Fingers pull this lever to drive a bar clamp; it pushes a pair of plates that grip the bar. Coordinates in mm: x along the bar, y from its middle toward the hand.
- Turns 17° on a Ø2.5 pin at (15.2,−5.8), held in a body land 3.1 thick.
- A 7×3 bar runs through it along y=0.
- A body rib 3.1 thick also passes through it, from x=8.4 to the grip, between y=3.5 and 17.6.
- Pushes the plates' front face, at x=18.5 and up to y=10, by at least 4 mm with 300 N.
- The hand pulls with 100 N, centred near y=41.
- At rest it meets a body stop at x=9.1, y=11 to 15.
- Behind it stands a fixed grip, its front edge 3.1 thick, from (20.3,14.3) to (38.9,56.8). This edge must end the stroke.
- Side room between the covers: 10.2.
- Fingers must not slip.
- 200,000 a year.

The force ratio sets the shape. A hand at y = 41 has a lever of 46.8 mm about the pin. With the nose at y = 9.4 the plates have 15.2 mm, so the ratio is 3.1 and 100 N gives about 300 N. A turn of 17° moves the plates 4.5 mm. The nose has a 5 mm radius, so it bears on the plate at nearly the same height throughout.

The trigger is moulded in PA6-GF30, 9.8 mm thick, which leaves 0.2 mm on each side. A channel from 3.5 mm wide forks it round the bar and lets it close over the grip's edge. One slide forms the channel, drawn toward the grip. A 2 mm wall across the channel meets that edge and ends the stroke.

The finger side is rounded to 3.8 mm and has four low ribs, 0.35 mm high, for grip.

CAD program (CadQuery, mm):

```python
"""Trigger."""

import math

import cadquery as cq

slope = 1
frame_edge = 0.5
play = 0.2
heel_stop = 9.1
pivot = (15.2, -5.8)
pivot_d = 2.5
trigger_half, trigger_round, channel_half = 4.9, 3.8, 1.7
shoulder, trigger_tip, trigger_tip_round = 17.3, 62, 1.5
trigger_front = [(6.5, shoulder), (5, 38), (1.2, trigger_tip)]
trigger_back = [(17.6, shoulder), (13.7, 38), (7, trigger_tip)]
rib_first, rib_pitch, rib_width, rib_height, rib_count, rib_margin = 23.5, 10, 5, 0.35, 4, 1.7
nose_r = 5
trigger_head = [(12.7, -8.8, 2.6), (18.2, -8.8, 2.6), (18.2, 5, 10), (18.6, 10.2, nose_r), (17.5, 13, 2.7), (19.8, 15.7, 0.4), (16.6, 19.5, 0),
                (8, 19.5, 0), (7.6, 17.9, 0), (heel_stop + 0.05, 16.5, 3), (heel_stop + 0.05, 9.2, 10), (11.3, 2, 20)]
channel = [(7.4, -11, 0), (24, -11, 0), (24, 60.4, 0), (4, 59.7, 1), (7.3, 38, 10), (7.7, 26.2, 0.5), (15.1, 26, 0.3), (15.3, 24, 0.3),
           (7.7, 23.8, 0.5), (7.6, 16, 0)]  # its cross wall ends the stroke on the grip's front edge


def outline(corners):
    """A closed wire through the corners (x, y, radius), each rounded by its radius."""
    points = [cq.Vector(x, y) for x, y, _ in corners]
    wire = cq.Workplane("XY")
    for i, (_, _, r) in enumerate(corners):
        corner = points[i]
        before = (points[i - 1] - corner).normalized()
        after = (points[(i + 1) % len(points)] - corner).normalized()
        half_angle = before.getAngle(after) / 2
        setback = r / math.tan(half_angle)
        start = corner + before * setback
        wire = wire.lineTo(start.x, start.y) if i else wire.moveTo(start.x, start.y)
        if r:
            middle = corner + (before + after).normalized() * (r / math.sin(half_angle) - r)
            end = corner + after * setback
            wire = wire.threePointArc((middle.x, middle.y), (end.x, end.y))
    return wire.close()


def arc_cone(points, height, angle):
    """The cone that stands on the circle through three points, widening by the angle."""
    arc = cq.Edge.makeThreePointArc(*[cq.Vector(x, y) for x, y in points])
    r = arc.radius()
    top_r = r + height * math.tan(math.radians(angle))
    return cq.Workplane(obj=cq.Solid.makeCone(r, top_r, height, arc.arcCenter()))


def handle(grow=0):
    """The upper half of the trigger's handle, rounded toward the fingers; grown, it is the crest of the ribs."""
    height = trigger_half + grow
    front = [(x - grow, y) for x, y in trigger_front]
    back = [(x - rib_margin * bool(grow), y) for x, y in trigger_back]
    half = (
        cq.Workplane("XY", origin=(10, (shoulder + trigger_tip) / 2, 0))
        .rect(60, trigger_tip - shoulder)
        .extrude(height, taper=slope)
        .intersect(arc_cone(back, height, -slope))
        .cut(arc_cone(front, height, slope))
    )
    half = half.faces(">Z").edges("%CIRCLE").edges("<X").fillet(trigger_round + grow)
    if not grow:
        half = half.faces(">Y").edges("not <Z").fillet(trigger_tip_round)
        half = half.faces(">Z").edges("<Y").fillet(frame_edge)
    return half


def trigger_channel():
    """The trigger's hollow, which forks round the bar and closes over the grip's front edge."""
    return (
        cq.Workplane("YZ")
        .rect(200, 2 * channel_half)
        .extrude(30, taper=-slope / 2)
        .intersect(outline(channel).extrude(trigger_half, both=True))
    )


trigger = handle().union(outline(trigger_head).extrude(trigger_half, taper=slope))

# ribs
crest = handle(rib_height)
rib = (
    cq.Workplane("XY")
    .rect(30, rib_width)
    .extrude(2 * trigger_half, taper=slope)
    .rotate((0, 0, 0), (0, 0, 1), -3)
)
for i in range(rib_count):
    trigger = trigger.union(crest.intersect(rib.translate((8, rib_first + i * rib_pitch, 0))))

trigger = trigger.mirror("XY", union=True).cut(trigger_channel())
trigger = trigger.cut(
    cq.Workplane("XY")
    .moveTo(*pivot)
    .circle((pivot_d + play) / 2)
    .extrude(2 * trigger_half, both=True)
)

result = trigger
```
